Design the glossy upper body of a 400 g toy vehicle, which hides the electronics and must survive a fall of 0.85 m. All positions are (x, y, z) in mm from the wheelbase's middle, the centre plane and the ground. The hull carries it on seats at (36, ±30, 45) and (-59.5, ±21, 35), with 2.6 screws from below. A separate cage lies on its corners: (83.7, ±15.8, 60.7), (80, ±14.8, 68.9), (18.5, ±25.2, 79.6), (-47.4, ±26.2, 64.6), (-71.4, ±20.3, 45.8), (-72.8, ±23.6, 39.6), (58.5, ±36.1, 50.2) and (-55, ±36.1, 36.9). The cage's 1.5 mm roof panel, 48 to 50 wide, stands 0.4 proud of the roof, and its two screw bosses, 5.4 across, end on the centre line at x 12, z 72 and x -36, z 57.8. Four pegs of its roof vents, 2.6 across, stand 1 mm out below the panel at x -21 and -31, y ±13. Yearly need: 100,000.

The given corners define a faceted wedge, so I take most of its faces straight from them, add a lamp face at each front corner, and make a 1.5 mm shell. ABS moulds glossy from a polished cavity and is tough enough for a toy that gets dropped. The creases round the lamp faces are blended with a 3 mm radius.

The roof is recessed 1.3 mm under the cage's panel, which leaves 0.2 mm below it. Two openings of 54 x 13 mm in the recess make room for the vents' pegs, which are longer than that gap, save about 2 g and are hidden by the panel.

At the cage's bosses the roof dips into two cups, 6.1 mm wide at the floor. Their screws enter from inside the body, so none shows. Four posts, 5.3 mm at the tip, reach down to the hull's seats and are cored for the 2.6 mm screws. They widen upward for draft, and a rib ties each front post to the side wall. The lower edge runs 2 mm below the sill corners, so the cage's sill tube overlaps it.

The part in CadQuery (millimetres):

```python
"""Body shell."""

from math import hypot, radians, tan
import cadquery as cq
from cadquery import Vector

SIDES = (1, -1)
DRAFT = 0.6
SLOPE = tan(radians(DRAFT))
PILOT = 2.1
CLEAR = 2.9
BOSS = 5.6
RIM_GAP = 0.25
NOSE_LOW, NOSE_HIGH = Vector(83.7, 15.8, 60.7), Vector(80, 14.8, 68.9)
PEAK, ROOF_END = Vector(18.5, 25.2, 79.6), Vector(-47.4, 26.2, 64.6)
TAIL_HIGH, TAIL_LOW = Vector(-71.4, 20.3, 45.8), Vector(-72.8, 23.6, 39.6)
SILL_FRONT, SILL_REAR = Vector(58.5, 36.1, 50.2), Vector(-55, 36.1, 36.9)
LAMP_TOP, LAMP_SIDE, CREASE_END = Vector(63.2, 29.4, 64.7), Vector(60.1, 32.7, 60.2), Vector(27, 23.8, 78.1)
SKIRT, SHELL_WALL, CAGE_GAP, FENDER_R = 2.0, 1.5, 0.2, 3
ROOF_SINK, ROOF_PANEL = 0.6, 1.5
CAGE_SCREWS = [(12, 72), (-36, 57.8)]
ROOF_WINDOW = (-15, 13.5, 54, 13)  # x, y, length, width
WELLS = [(36, 30, 45), (-59.5, 21, 35)]  # x, y, and z where the body stands


def across(p):
    return Vector(p.x, -p.y, p.z)


def turned(points):
    """The solid of an (r, z) profile about Z."""
    return cq.Workplane("XZ").polyline(points).close().revolve(360, (0, 0, 0), (0, 1, 0))


def peg(d, z0, z1, draft=DRAFT):
    """A drafted round, d across at z0 and narrowing toward z1."""
    return turned([(0, z0), (d / 2, z0), (d / 2 - abs(z1 - z0) * tan(radians(draft)), z1), (0, z1)])


def pilot_hole(z0, z1, d=PILOT):
    """A cored hole for a tapping screw, with its lead-in at z0."""
    return turned([(0, z0), (d / 2 + 0.3, z0), (d / 2, z0 + 0.4), (d / 2 - (z1 - z0) * SLOPE, z1), (0, z1)])


def block(x, y, length, width, z0, z1, draft=DRAFT):
    """A drafted rectangle, full size at z0."""
    less = 2 * abs(z1 - z0) * tan(radians(draft))
    return (
        cq.Workplane("XY", origin=(x, y, z0))
        .rect(length, width)
        .workplane(offset=z1 - z0)
        .rect(length - less, width - less)
        .loft(ruled=True)
    )


def facet(a, b, c=None):
    """The plane through three corners, or through two and across the toy; it faces outward."""
    normal = (b - a).cross(c - a if c is not None else Vector(0, 1, 0)).normalized()
    return cq.Plane(a, b - a, normal if normal.dot(a - Vector(0, 0, 45)) > 0 else normal * -1)


def trimmed(solid, planes, inset):
    """What lies behind the planes and their mirror images, by the inset."""
    for plane in planes:
        beyond = cq.Workplane(plane).workplane(offset=-inset).rect(600, 600).extrude(300)
        solid = solid.cut(beyond)
        if abs(plane.zDir.y) > 0.01:
            solid = solid.cut(beyond.mirror("XZ"))
    return solid


SIDE_FACE, SCREEN_FACE = facet(PEAK, SILL_FRONT, SILL_REAR), facet(NOSE_HIGH, PEAK)
ROOF_NORMAL = facet(PEAK, ROOF_END).zDir
ROOF = cq.Plane(
    Vector(PEAK.x, 0, PEAK.z) - ROOF_NORMAL * ROOF_SINK,
    Vector(ROOF_END.x - PEAK.x, 0, ROOF_END.z - PEAK.z),
    ROOF_NORMAL,
)
ROOF_LENGTH = hypot(PEAK.x - ROOF_END.x, PEAK.z - ROOF_END.z)
PANEL_TOP = 0.4  # above the shell's roof
BODY_FACES = [facet(NOSE_LOW, NOSE_HIGH), SCREEN_FACE, facet(ROOF_END, TAIL_HIGH), facet(TAIL_HIGH, TAIL_LOW), SIDE_FACE,
              facet(ROOF_END, SILL_REAR, TAIL_LOW), facet(NOSE_LOW, LAMP_TOP, SILL_FRONT), facet(NOSE_HIGH, PEAK, LAMP_TOP),
              facet(LAMP_TOP, LAMP_SIDE, CREASE_END)]


def body_form(inset=0.0, roof_drop=0.0):
    """The faceted wedge, running on below the sill."""
    blank = cq.Workplane("XY", origin=(-105, -60, 25)).box(220, 120, 70, centered=False)
    roof = cq.Plane(ROOF.origin - ROOF.zDir * roof_drop, ROOF.xDir, ROOF.zDir)
    return trimmed(blank, [*BODY_FACES, roof], inset)


def below_rim():
    """All that lies under the lower edge of the body."""
    line = [(p.x, p.z - SKIRT) for p in (TAIL_LOW, SILL_REAR, SILL_FRONT, NOSE_LOW)]
    outline = [(-130, line[0][1]), *line, (140, line[-1][1]), (140, -30), (-130, -30)]
    return cq.Workplane("XZ").polyline(outline).close().extrude(90, both=True)


def roof_panel(grow, z0, z1):
    """The panel between rails and cross tubes, with upright edges."""
    edge = [(0.9 - grow, PEAK.y - 1.3 + grow), (ROOF_LENGTH - 1.8 + grow, ROOF_END.y - 1.3 + grow)]
    corners = [ROOF.toWorldCoords((u, w, z0)) for u, w in [*edge, *((u, -w) for u, w in edge[::-1])]]
    outline = cq.Wire.makePolygon(corners, close=True)
    return cq.Workplane(obj=cq.Solid.extrudeLinear(outline, [], Vector(0, 0, (z1 - z0) / ROOF.zDir.z)))


def shell_cups(grow=0.0):
    cups = cq.Workplane("XY")
    for x, seat in CAGE_SCREWS:
        cups = cups.union(peg(BOSS + 0.5 + 2 * grow, seat - grow, 85, -1).translate((x, 0, 0)))
    return cups


pocket = PANEL_TOP - ROOF_PANEL - CAGE_GAP

# posts and screw cups
inside = shell_cups(SHELL_WALL)
for x, y, z in WELLS:
    for side in SIDES:
        inside = inside.union(peg(BOSS - 0.3, z, 80, -DRAFT).translate((x, side * y, 0)))
x, y, z = WELLS[0]
for side in SIDES:
    inside = inside.union(block(x, side * (y + 4), 2.4, 6, z + 3, 70, -DRAFT))
inside = inside.intersect(body_form(0.7, -pocket))

shell = trimmed(body_form(), [cq.Plane(SILL_REAR, (1, 0, 0), (0, 1, 0))], -0.3)
lamps = [
    shell.vertices(cq.selectors.NearestToPointSelector(p.toTuple())).val()
    for corner in (LAMP_TOP, LAMP_SIDE)
    for p in (corner, across(corner))
]
# the creases round the lamp faces are blended
shell = (
    shell.edges()
    .filter(lambda e: any(v.isSame(lamp) for v in e.Vertices() for lamp in lamps))
    .fillet(FENDER_R)
)
shell = (
    shell.cut(body_form(SHELL_WALL, -pocket))
    .cut(below_rim())
    .union(inside)
    .cut(roof_panel(RIM_GAP, pocket, 3))
    .cut(shell_cups())
)

x, y, length, width = ROOF_WINDOW
shell = shell.cut(
    cq.Workplane("XY", origin=(0, 0, 56)).pushPoints([(x, y), (x, -y)]).rect(length, width).extrude(85 - 56)
)
for x, seat in CAGE_SCREWS:
    shell = shell.cut(cq.Workplane("XY", origin=(x, 0, seat - 3)).circle(CLEAR / 2).extrude(6))
for (x, y, z), depth in zip(WELLS, (16, 17)):
    for side in SIDES:
        shell = shell.cut(pilot_hole(z, z + depth).translate((x, side * y, 0)))

result = shell
```
